- Housing of a solder wire feeder: holds motor, pinch lever and guides in line.
- Datum: wire line x 0, y up from the bottom face, z forward from the 3 mm plate behind. The wire runs at z 15.
- Motor behind the plate: shaft 5 at x -8.4, y 42; M3 on a 31 square. Its 16 mm roller has a set screw at z 9.5, reached from the left.
- Pinch lever: M3 pivot at x 9, y 68; 2.5 mm stop pin at x 9.25, y 33. Their seats lie at z 6.
- Lever spring: pushed from the right at y 19, z 15, by an adjustable M8 screw, 8 long, its inner end at x 25.
- Wire guides: 7 mm plugs, 30 long, their outer 8 mm pressed in at y 0 and y 84; the rest reaches into the pocket toward the roller.
- A 5 mm cable bush enters at left, y 16, z 15.
- Lid: M3 at x -29 and 26, y 80, z 24.
- Blocked wire: up to 50 N at the roller.
- 150 a year, indoors, flux dust.

Roller, lever and both guides must agree on one wire line, so they all sit in one block: 6061, 69 x 84 x 24 mm, milled and anodised. A pocket from the front leaves a 6 mm floor, and its 5 mm corner radius allows a stout cutter.

Each wall is as thick as its job needs. Top and bottom are 8 mm, the length of the guides' press fit. The right wall is 10 mm, so the 8 mm pressure screw sits wholly in thread and can still be adjusted. The left wall carries no load and is 5 mm.

The motor's screws are sunk 3.1 mm into the floor, out of the lever's way. The shaft passes a 9 mm hole. A 4.5 mm hole in the left wall lets a key reach the roller's set screw, so the roller can be changed with the motor in place. The lid's M3 threads lie in the top wall.

The model, in FreeCAD:

```python
"""Feeder body."""

import FreeCAD as App
import Part
from FreeCAD import Vector

PX, PY, PZ = Vector(1, 0, 0), Vector(0, 1, 0), Vector(0, 0, 1)
NX, NY, NZ = Vector(-1, 0, 0), Vector(0, -1, 0), Vector(0, 0, -1)


def grid(xs, ys, z):
    """Every point with these coordinates, at height z."""
    return [Vector(x, y, z) for x in xs for y in ys]


def pair(half, middle=0):
    return middle - half, middle + half


PITCH = {3: 0.5}
CLEAR = {3: 3.4}
TIGHT = {2.5: 2.48}  # seats for pressed dowels
SCREW_SINK = 3.1
NEMA17 = grid(pair(15.5), pair(15.5), 0)
FEEDER_X, FEEDER_H, FEEDER_T = (-36, 33), 84, 24
FEEDER_FLOOR, WIRE_Z, ROLLER_Y, ROLLER_D, ROLLER_GAP = 6, 15, 42, 16, 0.8
ROLLER = Vector(-(ROLLER_D + ROLLER_GAP) / 2, ROLLER_Y, 0)
ROLLER_SCREW_Z = 9.5
PIVOT = Vector(9, 68, FEEDER_FLOOR)
LEVER_PIN = Vector(9.25, 33, FEEDER_FLOOR)
PINCH_SEAT = Vector(12, 19, WIRE_Z)
GUIDE_D = 7
JAM_LEAD_HOLE, JAM_LEAD_D = Vector(FEEDER_X[0], 16, WIRE_Z), 5
FEEDER_LID_SCREWS = grid((-29, 26), (80,), FEEDER_T)


def block(xs, ys, zs, r):
    """A box between these limits, its edges along z rounded by r."""
    box = Part.makeBox(xs[1] - xs[0], ys[1] - ys[0], zs[1] - zs[0], Vector(xs[0], ys[0], zs[0]))
    return box.makeFillet(r, [e for e in box.Edges if e.BoundBox.ZLength > 1])


def drill(piece, spots, direction, d, depth, sink=0):
    """Holes from the spots into the piece; sink: the diameter of a 90 degree mouth."""
    mouth = (sink - d) / 2 if sink else 0
    for spot in spots:
        if sink:
            piece = piece.cut(Part.makeCone(sink / 2, d / 2, mouth, spot, direction))
        piece = piece.cut(Part.makeCylinder(d / 2, depth - mouth, spot + direction * mouth, direction))
    return piece


def tap(piece, spots, direction, d, depth):
    """Blind threads, their core drilled three pitches deeper."""
    core, floor = d - PITCH[d], depth + 3 * PITCH[d]
    for spot in spots:
        piece = piece.cut(Part.makeCylinder(d / 2, depth, spot, direction))
        piece = piece.cut(Part.makeCylinder(core / 2, floor - depth, spot + direction * depth, direction))
        piece = piece.cut(Part.makeCone(core / 2, 0, 0.3 * core, spot + direction * floor, direction))
    return piece


left, right = FEEDER_X
screws = [ROLLER + p + PZ * FEEDER_FLOOR for p in NEMA17]

body = block(FEEDER_X, (0, FEEDER_H), (0, FEEDER_T), 1.5)
body = body.cut(block((left + 5, right - 10), (8, FEEDER_H - 8), (FEEDER_FLOOR, FEEDER_T), 5))
body = drill(body, [ROLLER], PZ, 9, FEEDER_FLOOR)
body = drill(body, screws, NZ, CLEAR[3], FEEDER_FLOOR)
body = drill(body, screws, NZ, 6.2, SCREW_SINK)
body = drill(body, [PIVOT], NZ, 3, FEEDER_FLOOR)
body = drill(body, [LEVER_PIN], NZ, TIGHT[2.5], FEEDER_FLOOR)
for y, direction in ((0, PY), (FEEDER_H, NY)):
    body = drill(body, [Vector(0, y, WIRE_Z)], direction, GUIDE_D, 8, sink=GUIDE_D + 0.8)
body = drill(body, [Vector(right, PINCH_SEAT.y, WIRE_Z)], NX, 8, 10)
body = tap(body, FEEDER_LID_SCREWS, NZ, 3, 6)
body = drill(body, [JAM_LEAD_HOLE], PX, JAM_LEAD_D, 5)
body = drill(body, [Vector(left, ROLLER_Y, ROLLER_SCREW_Z)], PX, 4.5, 5)  # lets a key reach the roller's set screw

result = body.removeSplitter()
Part.show(result)
```
